- Carries the right end of a tilting light bar outside a drone's ball cage. The cage may not be drilled.
- Datum: cage centre. Right is as seen from in front of the drone.
- Tilt axis: 58 ahead, 58.7 up. The bar ends 27 to the right; a 1 mm nut and a rubber washer, 7 mm across and squeezed to 0.7 mm, follow, then this part, a second washer and an M2 screw head.
- Bar: back 2.1 behind the axis, top edge 3.8 above it, bottom edge 8.8 below it, at rest 10° nose down. It must stop 30° either way.
- Cage ribs lie between balls of radius 73.6 and 76.8 and are 1.7 mm wide here. One crosses 44 ahead, from 26 to 42 to the right. Another runs forward and down from its inner end.
- In a fall the 10 g bar pulls with 25 N, shared by two supports.
- 500 a year.

With no holes allowed, the lug straddles the cross rib. Its 1.65 mm slot is a push fit on the 1.7 mm rib, 4.2 mm deep between 2.2 mm walls, and the saddle is long enough beside the arm for a cable tie. A saddle alone could rock, so a foot stands on the other rib about 4.6 mm ahead.

The arm is a 2 mm plate ending in an 8 mm eye, which covers the washers. Sideways is its weak direction: 12.5 N at 11 mm gives about 30 MPa at the root, against some 45 MPa for PA12.

A finger reaches 2.5 mm behind the bar's end. Its face is 3.7 mm behind the axis and ends 2.2 mm below it, so the bar's top edge stops there at 30° up and its back at 30° down.

Slot, foot and finger point different ways, which suits nylon powder printing, with the arm lying flat.

CAD program (CadQuery, mm):

```python
"""Right lug. Origin at the cage's centre, z up; ahead is -y, and right, seen from in front, is +x."""

import math
import cadquery as cq

RIB_OUT = 76.8
RIB_W = 2.7  # at the equator; the draft thins them toward the poles
RIB_ROUND = 0.6
DRAFT = 0.55
M2_CLEAR = 2.4
LEAD_IN = 0.3
LINK_Y = 44  # the cross rib that the lug straddles, called the link below
TIE_W = 1.8
LIGHT_Y, LIGHT_Z, LIGHT_DIP, LIGHT_SWING = -58, 58.7, 10, 30
LIGHT_L = 54
LIGHT_H = 12.6
PIVOT_UP, PIVOT_BACK = 2.5, 2.1  # above the bar's middle; from its back
JAM_NUT_H, EYE_D, EYE_T, FINGER_T = 1, 8, 2, 2.6
RUBBER_GAP = 0.7
EYE_X = LIGHT_L / 2 + JAM_NUT_H + RUBBER_GAP
SADDLE_ANGLE, SADDLE_WALL, SADDLE_SLOT, SADDLE_DEPTH, SADDLE_BEVEL = 31, 2.2, 1.65, 4.2, 25  # the slot is a push fit on the link
LUG_FOOT, LUG_FOOT_Z = (-49.8, -47.5), (50, 57)  # stands on the rib that runs forward, so that the lug can't rock on its link


def sin(angle):
    return math.sin(math.radians(angle))


def cos(angle):
    return math.cos(math.radians(angle))


def tan(angle):
    return math.tan(math.radians(angle))


def flip(points, sx=1, sy=1):
    return [(sx * x, sy * y) for x, y in points]


def across_x(half):
    """A run of points, and back along its mirror image in x."""
    return list(half) + flip([p for p in half[::-1] if p[0]], -1, 1)


def rib_half_width(z):
    return RIB_W / 2 - z * tan(DRAFT)


def stop_face(back, top, up, down):
    """Where a flat stop stands behind a tilting back: its distance from the axis, and how far below the axis it ends."""
    distance = back * cos(up) + top * sin(up)
    return distance, (distance * cos(down) - back) / sin(down)


LIGHT_PIVOT = cq.Location((0, LIGHT_Y, LIGHT_Z), (1, 0, 0), LIGHT_DIP)
LINK_HALF = rib_half_width(52)
LINK_CROWN = math.sqrt((RIB_OUT - RIB_ROUND) ** 2 - (LINK_Y - LINK_HALF + RIB_ROUND) ** 2) + RIB_ROUND
SADDLE_HALF = SADDLE_SLOT / 2 + SADDLE_WALL


def link_plane(side):
    """Across the link: x along the cage's y, y outward."""
    return cq.Plane(origin=(0, -LINK_Y, 0), xDir=(0, side, 0), normal=(side * cos(SADDLE_ANGLE), 0, -sin(SADDLE_ANGLE)))


distance, drop = stop_face(PIVOT_BACK, LIGHT_H / 2 - PIVOT_UP, LIGHT_SWING, LIGHT_SWING)
finger = [(distance, 2.4), (distance, -drop), (distance + FINGER_T, -drop), (distance + FINGER_T, 0.6)]
finger = [(LIGHT_PIVOT * cq.Location((0, y, z))).toTuple()[0][1:] for y, z in finger]
wall, back, root = -LINK_Y - SADDLE_SLOT / 2, SADDLE_HALF - LINK_Y, LINK_CROWN * cos(SADDLE_ANGLE)
crest = (LINK_CROWN + SADDLE_WALL - EYE_X * sin(SADDLE_ANGLE)) / cos(SADDLE_ANGLE)  # the arm runs on over the saddle as a rib
(toe, heel), (sole, instep) = LUG_FOOT, LUG_FOOT_Z

foot = (
    cq.Workplane("YZ", origin=(EYE_X + EYE_T, 0, 0))
    .polyline([finger[3], finger[2], (toe, instep - 2), (toe, sole), (heel, sole), (heel, instep)])
    .close()
    .extrude(LIGHT_L / 2 - 2.5 - EYE_X - EYE_T)
    .cut(cq.Workplane("XY").sphere(RIB_OUT))
)

saddle = (
    cq.Workplane(link_plane(1))
    .workplane(offset=-5)
    .center(0, LINK_CROWN - SADDLE_DEPTH)
    .polyline(across_x([
        (SADDLE_SLOT / 2, SADDLE_DEPTH),
        (SADDLE_SLOT / 2, LEAD_IN),
        (SADDLE_SLOT / 2 + LEAD_IN, 0),
        (SADDLE_HALF, 0),
        (SADDLE_HALF, SADDLE_DEPTH + SADDLE_WALL),
    ]))
    .close()
    .extrude(5 + TIE_W + 0.5)
    .cut(cq.Workplane("YZ", origin=(EYE_X, 0, 0)).rect(200, 200).extrude(-50))
)

arm = (
    cq.Workplane("YZ", origin=(EYE_X, 0, 0))
    .polyline([
        (LIGHT_Y - 1, LIGHT_Z - 3.5), (wall - SADDLE_WALL, root - 2), (wall, root - 2), (wall, root + 2.8),
        (back, root + 2.8), (back, crest), (wall, crest), (LIGHT_Y, LIGHT_Z + EYE_D / 2 - 0.1),
    ])
    .close()
    .extrude(EYE_T)
)
eye = cq.Workplane("YZ", origin=(EYE_X, LIGHT_Y, LIGHT_Z))
arm = arm.union(eye.circle(EYE_D / 2).extrude(EYE_T)).cut(eye.circle(M2_CLEAR / 2).extrude(EYE_T))

bevel = cq.Workplane(
    cq.Plane(origin=(0, wall, crest - 0.1), xDir=(1, 0, 0), normal=(0, sin(SADDLE_BEVEL), cos(SADDLE_BEVEL)))
).rect(200, 200).extrude(50)

# the finger that stops the housing
stop = (
    cq.Workplane("YZ", origin=(EYE_X + EYE_T, 0, 0))
    .polyline(finger)
    .close()
    .extrude(LIGHT_L / 2 - 2.5 - EYE_X - EYE_T)
)

result = saddle.union(arm).cut(bevel).union(stop).union(foot)
```
